- Takes the motor's drive in a small servo gearbox and passes it to a pinion on the same axis: 2,700 rpm, 0.30 N·m at stall, reversing, greased.
- Datum: the gearbox wall beneath it, heights upwards.
- Driving pinion: 13 teeth, module 0.4, 20 degrees, profile shift +0.3, thinned 0.02 mm, heights 0.1 to 2.6. Centre distance 15 mm; reduction 4.77.
- Driven pinion: round seat 5.82 mm, heights 0.1 to 2.6, then the shoulder of its teeth. The seat is bored 4.5 mm for an axle and must not close by more than 0.02 mm.
- A neighbouring wheel passes overhead at 3.1.
- A 4.6 mm collar stands beside the rim, 15.6 mm from the axis.
- The gearbox's room round the rim is 25.8 mm in diameter, on the same axis.
- 1,000 needed yearly.

The reduction and the centre distance call for 62 teeth. A −0.3 shift matches the pinion and brings the tip diameter to 25.4 mm, which clears the neighbouring collar by 0.6 mm and the side of the room by 0.2 mm.

The wheel is 2.4 mm wide. Pushed up to the shoulder, it stands 0.2 mm off the wall and 0.5 mm under the next wheel. The tooth force is only 0.30 / 0.0124 = 24 N, or 25 MPa over width times module, so 42CrMo4 is hobbed and left unhardened. That also spares a thin disc from distortion.

It is a plain disc with a 5.8 mm bore, pressed on with 0.02 mm interference. With 0.12 friction the press holds about 2 N·m, seven times the load, and closes the thin seat's bore by about 0.015 mm. A key would cut into a wall only 0.66 mm thick.

CAD program (FreeCAD, mm):

```python
"""First wheel. Its underside is on z = 0, 0.2 above the gearbox wall."""

from math import acos, cos, pi, radians, sin, tan

import FreeCAD as App
import Part
from FreeCAD import Vector

PRESSURE_ANGLE = 20
SHIFT = 0.3                 # pinions plus, wheels minus: the distances stay standard
BACKLASH = 0.02             # off each gear of a pair
MODULE_1 = 0.4
FIRST_TEETH = 62
FIRST_W = 2.4
FIRST_SEAT = 5.8


def tip_radius(module, teeth, shift):
    return module * (teeth / 2 + 1 + shift)


def tooth_outline(module, teeth, shift):
    """Involute spur teeth; one tooth stands on +x."""
    alpha = radians(PRESSURE_ANGLE)
    pitch_r, base_r = module * teeth / 2, module * teeth / 2 * cos(alpha)
    tip_r, root_r = tip_radius(module, teeth, shift), module * (teeth / 2 - 1.25 + shift)
    thick = (module * (pi / 2 + 2 * shift * tan(alpha)) - BACKLASH) / (2 * pitch_r) + tan(alpha) - alpha

    def flank(r):
        a = acos(base_r / r)
        return thick - tan(a) + a

    def at(r, angle):
        return Vector(r * cos(angle), r * sin(angle), 0)

    def spline(points):
        curve = Part.BSplineCurve()
        curve.interpolate(points)
        return curve.toShape()

    radii = [root_r + (tip_r - root_r) * k / 3 for k in range(4)]
    step, half = 2 * pi / teeth, flank(root_r)
    tooth = [spline([at(r, -flank(r)) for r in radii]),
             Part.Arc(at(tip_r, -flank(tip_r)), at(tip_r, 0), at(tip_r, flank(tip_r))).toShape(),
             spline([at(r, flank(r)) for r in reversed(radii)]),
             Part.Arc(at(root_r, half), at(root_r, step / 2), at(root_r, step - half)).toShape()]
    edges = [edge.rotated(Vector(0, 0, 0), Vector(0, 0, 1), 360 / teeth * k)
             for k in range(teeth) for edge in tooth]
    return Part.Face(Part.Wire(edges))


module = MODULE_1
teeth = FIRST_TEETH
width = FIRST_W
bore = FIRST_SEAT

part = tooth_outline(module, teeth, -SHIFT).extrude(Vector(0, 0, width))
part = part.cut(Part.makeCylinder(bore / 2, width + 2, Vector(0, 0, -1)))

result = part
Part.show(result)
```
